- The single upright inside a figure-shaped serving robot. It carries shoulders, head, arms and a loaded tray.
- Datum: the top face of the deck it stands on, at the robot's vertical axis.
- Foot: a 9.53 mm aluminium plate on the deck, with a 38.4 mm square opening.
- Top: a 38.1 mm square beam lies across it, underside at 759.9.
- Two flat plates clamp front and back, their inner faces 38.1 apart, with M6 bolts running fore and aft at 653.95 and 723.95.
- The head's tube, 31.75 in diameter, comes down the axis to 704, with at most 0.5 of play.
- Load: 43 N m forward from the tray under test. The tray should tilt little.
- Indoors, dry. 120 a year.

Plates, beam and foot all call for flat faces 38.1 mm apart, and a tube has to enter from above. Square aluminium tube of 38.1 x 3.175 mm gives both straight from stock: its inside is 31.75 square, just the size of the head's tube. Drilling the top out to 32 mm for 60 mm gives that tube a round socket with 0.25 mm of play and 4 mm of spare depth, and takes only 0.13 mm off each wall.

The bolt holes are 6.1 mm, a close fit on M6, so the joint can't shift much. They make the weakest section: 43,000 N mm over about 4,150 mm³ is 10 MPa. Over its full length the mast bends by 0.3 degrees.

It is sawn to 759.9 mm, drilled, and welded into the foot plate. The weld softens the metal there, but the stress is only 9 MPa.

The model, in CadQuery:

```python
"""Mast."""

import cadquery as cq

DECK_T = 6.35
FITTED = 6.1
DECK_Z = 29
LOWER_POST_L = 170
UPPER_POST_L = 88
DECK_TOP = DECK_Z + DECK_T
MIDDLE_Z = DECK_TOP + LOWER_POST_L
MIDDLE_TOP = MIDDLE_Z + DECK_T
TOP_Z = MIDDLE_TOP + UPPER_POST_L
TOP_TOP = TOP_Z + DECK_T
MAST = 38.1
MAST_WALL = 3.175
BEAM_Z = 1085
MAST_TOP = BEAM_Z - MAST / 2
TUBE_HOLE = 32
SOCKET_SPARE = 4
MAST_BOLTS = (1030, 960)
NECK_TUBE_Z = (1010, 1452)
MAST_SOCKET = MAST_TOP - NECK_TUBE_Z[0] + SOCKET_SPARE

bolt_holes = (
    cq.Workplane("XZ")
    .pushPoints([(0, z - TOP_TOP) for z in MAST_BOLTS])
    .circle(FITTED / 2)
    .extrude(MAST, both=True)
)

mast = (
    cq.Workplane("XY")
    .rect(MAST, MAST)
    .rect(MAST - 2 * MAST_WALL, MAST - 2 * MAST_WALL)
    .extrude(MAST_TOP - TOP_TOP)
    .faces(">Z")
    .workplane(origin=(0, 0, 0))
    .hole(TUBE_HOLE, MAST_SOCKET)
    .cut(bolt_holes)
)

result = mast
```
